- Horizontal member of a robot's front bumper. An upper and a lower one are needed on each robot, 240 a year in all.
- It spans two upright steel tubes, 30 mm outside diameter, whose axes stand 282 mm apart.
- Two steel stays hold it from behind, 122.5 mm either side of the middle, and carry the push to the frame.
- A thin slotted plate fills the space between the upper and the lower bar.
- Worst load: the robot drives into a post at full drive force, 1.35 kN at mid-span, on one bar alone.
- Outdoors and in wet greenhouses, knocked often.
- The pieces it meets are mild steel, and the bumper is coated as one assembly.

A round tube has no sharp edge to catch plants or shins, and it resists a push from any angle. I saw it from 25 x 2 mm S235 tube and weld it in.

The ends are notched in a jig to saddle the 30 mm uprights, so the weld runs round a close joint. Sawn length is 264 mm.

Between stays 245 mm apart, 1.35 kN at the middle gives 1,350 x 245 / 4 = 83 N m. The plain tube would see 107 MPa.

Welding closes both ends, so trapped air needs a way out while the bumper is welded and baked. A 5 mm hole at the middle of the rear face provides it, out of sight. It also sits where the push pulls hardest, and raises the average stress beside it to about 135 MPa. That is still well under the steel's 235 MPa yield.

CAD program (CadQuery, mm):

```python
"""Bumper bar."""

import cadquery as cq

SIDES = (1, -1)  # right, left
BOX_WALL = 2
VENT_D = 5
UPRIGHT_X = 141
UPRIGHT_D = 30
BAR_D = 25


def notch(points, d):
    """The saddle in a tube's end for the tube of diameter d that passes through point."""
    return cq.Workplane("XY").pushPoints(points).circle(d / 2).extrude(d, both=True)


def make_bumper_bar():
    tube = (
        cq.Workplane("YZ")
        .circle(BAR_D / 2)
        .circle(BAR_D / 2 - BOX_WALL)
        .extrude(UPRIGHT_X - 9, both=True)
    )
    tube = tube.cut(notch([(s * UPRIGHT_X, 0) for s in SIDES], UPRIGHT_D))
    vent = cq.Workplane("XZ", origin=(0, BAR_D / 2, 0)).circle(VENT_D / 2).extrude(BAR_D / 2)
    return tube.cut(vent)


result = make_bumper_bar()
```
